A drag chain ends behind the top of a moving motor housing and must be held there. Take the housing's flat rear hatch as the datum plane, and the upper of two M3 holes in it as the origin; the second hole is 34 mm below. Left and right are as seen from the housing's front, looking toward its rear. The chain's end piece lies level, 28 mm above the origin. It is 22 mm high and 40 mm wide, from 34.5 to 74.5 mm behind the hatch, and has two M3 threads in its far side, in a pad that stands out by 0.5 mm, 8 mm apart, at 6.5 mm to the left and 1.5 mm to the right of the origin. A round brake, 56 mm across, stands out 24.5 mm from the hatch; its axis is 35.5 mm to the left and 7 mm below. Chain and cables pull with less than 5 N as the housing moves at 500 mm/s. The yearly number is 300.

The load is tiny, but the path is awkward: up the hatch, back past the brake, over the chain and down its far side. One folded strip, 28 mm wide with four bends, follows it without joints.

S355 sheet, 3 mm thick, takes an inner bend radius of one thickness; hard 6061-T6 plate would risk cracking there. Steel is also three times as stiff as aluminium, which suits the long strip.

The strip leaves 41 mm inside for the 40 mm chain end and its 0.5 mm pad, and its top passes 2 mm above it. The far lip carries two M3 holes, so the screws can be reached from behind.

At full width the foot would touch the brake. Its edge is cut back by 8 mm, as far as 25 mm behind the strip's middle, which leaves 1.5 mm beside the brake. The foot is still 20 mm wide at its two screws.

The blank is laser-cut, bent and powder coated.

The part in FreeCAD (millimetres):

```python
"""Chain bracket. The origin is 28 above the upper hatch hole and 54.5 behind the hatch, at mid-height and mid-width of the chain's end; x points right, y away from the hatch and z up."""

import FreeCAD as App
import Part
from FreeCAD import Vector

SHEET = 1.52
THIN_PLATE = 3.04
CLEARANCE = {3: 3.4, 4: 4.5, 5: 5.5, 6: 6.6}
SEAT = 12
GUIDE_H = 16
CARRIAGE_T = 8
CARRIAGE_RIB = 8
CARRIAGE_W = SEAT + GUIDE_H
CARRIAGE_TOP = CARRIAGE_W + CARRIAGE_T
RIB_TOP = CARRIAGE_TOP + CARRIAGE_RIB
HATCH_SCREWS = [(u, v) for v in (-35.5, 35.5) for u in (7, -27, -59)]
X_FLANGE_Y = 118
X_POSE = 46
Z_MID, Z_MOTOR_X, Z_FLANGE_Y = 416, -8, 15
Z_BACK = Z_FLANGE_Y - X_FLANGE_Y + RIB_TOP
LINK_W = 40
CHAIN_Y = 130
CHAIN_END = (X_POSE + 49, 565)
CHAIN_HEAD_SCREWS = (-28, -20)
BRACKET_W, BRACKET_FOOT, BRACKET_STEP, BRACKET_TOP, BRACKET_LIP = 28, 495, 550, 579.5, 556
BRACKET_RELIEF = (8, 25)  # width and reach of the cut that clears the brake
Z_MOTOR = 114


def shifted(spots, by):
    return [(x + by[0], y + by[1]) for x, y in spots]


def clearance(spots, level, m, thickness):
    """Screw holes from the face at y = level into the metal, toward -y."""
    return [Part.makeCylinder(CLEARANCE[m] / 2, thickness, Vector(x, level, z), Vector(0, -1, 0)) for x, z in spots]


def folded(path, thickness, x):
    """Section of a strip along a square-cornered middle line, bent at an inner radius of one thickness."""
    points = [Vector(x, y, z) for y, z in path]
    ways = [(b - a).normalize() for a, b in zip(points, points[1:])]
    lefts = [Vector(0, -way.z, way.y) * (thickness / 2) for way in ways]
    setback = 1.5 * thickness
    sides = []
    for side in (-1, 1):
        edges = []
        start = points[0] + lefts[0] * side
        for i, point in enumerate(points[1:-1]):
            a, b = ways[i], ways[i + 1]
            bend_start = point - a * setback + lefts[i] * side
            bend_end = point + b * setback + lefts[i + 1] * side
            centre = point + (b - a) * setback
            middle = centre + (a - b).normalize() * (bend_start - centre).Length
            edges.append(Part.LineSegment(start, bend_start).toShape())
            edges.append(Part.Arc(bend_start, middle, bend_end).toShape())
            start = bend_end
        edges.append(Part.LineSegment(start, points[-1] + lefts[-1] * side).toShape())
        sides.append(edges)
    right, left = sides
    foot = Part.LineSegment(points[0] + lefts[0], points[0] - lefts[0]).toShape()
    lip = Part.LineSegment(points[-1] - lefts[-1], points[-1] + lefts[-1]).toShape()
    return Part.Face(Part.Wire(right + [lip] + left[::-1] + [foot]))


BRACKET_X = X_POSE + Z_MOTOR_X - HATCH_SCREWS[0][1]
BRACKET_Y = Z_FLANGE_Y - Z_BACK + SHEET + THIN_PLATE / 2 - CHAIN_Y
BRACKET_HALF = (LINK_W + THIN_PLATE) / 2
BRACKET_PATH = shifted([(BRACKET_Y, BRACKET_FOOT), (BRACKET_Y, BRACKET_STEP), (-BRACKET_HALF - 0.5, BRACKET_STEP), (-BRACKET_HALF - 0.5, BRACKET_TOP),
                        (BRACKET_HALF + 0.5, BRACKET_TOP), (BRACKET_HALF + 0.5, BRACKET_LIP)], (0, -CHAIN_END[1]))


def chain_bracket_holes():
    hatch = [(0, Z_MID + Z_MOTOR + u - CHAIN_END[1]) for u, _ in HATCH_SCREWS[:2]]
    chain = [(CHAIN_END[0] + x - BRACKET_X, 0) for x in CHAIN_HEAD_SCREWS]
    return (clearance(hatch, BRACKET_Y + THIN_PLATE / 2, 3, THIN_PLATE)
            + clearance(chain, BRACKET_PATH[-1][0] + THIN_PLATE / 2, 3, THIN_PLATE))


bracket = folded(BRACKET_PATH, THIN_PLATE, -BRACKET_W / 2).extrude(Vector(BRACKET_W, 0, 0))
relief = Part.makeBox(2 * BRACKET_RELIEF[0], 2 * BRACKET_RELIEF[1], -BRACKET_PATH[0][1],
                      Vector(-BRACKET_W / 2 - BRACKET_RELIEF[0], BRACKET_Y - BRACKET_RELIEF[1], BRACKET_PATH[0][1]))
bracket = bracket.cut(relief)
for hole in chain_bracket_holes():
    bracket = bracket.cut(hole)

result = bracket
Part.show(result)
```
